This lid closes the opening over pumps and motor controllers in a vehicle's sloping rear hood, and comes off for service. Datum: the opening's centre on the hood's surface, x up the slope.

- A frame of steel bars, 20 wide and 12 high, surrounds the opening. Its centre lines measure 580 (x) × 1,260 mm (y).
- M6 threads in the bars: at x = ±290, seven from y = −630 to 630, 210 apart; at y = ±630, also x = ±100.
- Sponge tape on the bars, 4 mm thick, is to be pressed to 3.
- A radio receiver of 2.2 kg stands on the lid: M6 screws at x = −145 and 105, y = 0, and a cable way at x = −20.
- Rain, dust, sun and hose water.
- 100 a year; no press tools.

Water must not stand against the tape, so the lid's four edges turn down over the frame. Inside, the lid measures 620 × 1,300 mm, which leaves 10 mm round the bars. The edges reach down 13 mm and stop 2 mm above the hood, so they never carry the lid in place of the tape.

DC01 sheet of 2.5 mm is laser-cut and folded on the brake. Each turned edge stops 5 mm short of the corner, so the four bends do not run into each other and no corner has to be drawn or welded. The turned edges also stiffen a wide flat sheet.

Eighteen 6.6 mm holes match the frame's threads; with screws at most 210 mm apart the tape is pressed evenly. Two 9 mm holes take M6 rivet nuts for the receiver, as 2.5 mm is too thin for a thread, and a 20 mm hole passes its two cables. The lid is powder-coated.

The part in FreeCAD (millimetres):

```python
"""Service lid. Its edges are turned down over the frame. z = 0 is the lid's underside, 15 above the hood's surface."""

import math
import FreeCAD as App
import Part
from FreeCAD import Vector

CLEAR = {3: 3.2, 5: 5.5, 6: 6.6, 8: 9, 10: 11, 12: 13.5, 16: 17.5, 20: 22, 24: 26}
RIVET_HOLE = {6: 9, 8: 11}
SIDES = (-1, 1)
SKIN = 2.5
LID = (620, 1300)
UPSTAND_FRAME = (580, 1260)
LID_EDGE = 13
LONG_ROW = [UPSTAND_FRAME[1] * k / 6 for k in range(-3, 4)]
SHORT_ROW = [s * 100 for s in SIDES]
LID_SCREWS = [(s * UPSTAND_FRAME[0] / 2, y) for s in SIDES for y in LONG_ROW] + [(x, s * UPSTAND_FRAME[1] / 2) for s in SIDES for x in SHORT_ROW]
SENSOR_BOX_AT, SENSOR_BOX_SCREWS = (-20, 0), [(-125, 0), (125, 0)]


def shifted(spots, x, y=0):
    return [(u + x, v + y) for u, v in spots]


def bore(d, z0, z1, spots):
    """Cutters for holes from z0 to z1, a little longer at both ends."""
    return [Part.makeCylinder(d / 2, z1 - z0 + 2, Vector(x, y, z0 - 1)) for x, y in spots]


def turned_edge(reach, length, t, radius, degrees):
    """A bend and its flange, reach from the centre to the flange's inside, turned about Z from the +X side."""
    y = -length / 2
    x = reach - radius
    k = math.sqrt(0.5)
    outer, inner = radius + t, radius
    p = [
        Vector(x, y, 0),
        Vector(x, y, t),
        Vector(reach + t, y, -radius),
        Vector(reach + t, y, -LID_EDGE),
        Vector(reach, y, -LID_EDGE),
        Vector(reach, y, -radius),
    ]
    edges = [
        Part.LineSegment(p[0], p[1]).toShape(),
        Part.Arc(p[1], Vector(x + outer * k, y, -radius + outer * k), p[2]).toShape(),
        Part.LineSegment(p[2], p[3]).toShape(),
        Part.LineSegment(p[3], p[4]).toShape(),
        Part.LineSegment(p[4], p[5]).toShape(),
        Part.Arc(p[5], Vector(x + inner * k, y, -radius + inner * k), p[0]).toShape(),
    ]
    flange = Part.Face(Part.Wire(edges)).extrude(Vector(0, length, 0))
    return flange.rotated(Vector(0, 0, 0), Vector(0, 0, 1), degrees)


radius = 1.5 * SKIN
relief = 2 * SKIN
width, length = LID[0] - 2 * radius, LID[1] - 2 * radius
plate = Part.makeBox(width, length, SKIN, Vector(-width / 2, -length / 2, 0))
flanges = []
for degrees in (0, 180):
    flanges.append(turned_edge(LID[0] / 2, LID[1] - 2 * relief, SKIN, radius, degrees))
    flanges.append(turned_edge(LID[1] / 2, LID[0] - 2 * relief, SKIN, radius, degrees + 90))
part = plate.multiFuse(flanges).removeSplitter()

holes = bore(CLEAR[6], 0, SKIN, LID_SCREWS)
holes += bore(RIVET_HOLE[6], 0, SKIN, shifted(SENSOR_BOX_SCREWS, *SENSOR_BOX_AT))
holes += bore(20, 0, SKIN, [SENSOR_BOX_AT])

result = part.cut(Part.makeCompound(holes))
Part.show(result)
```
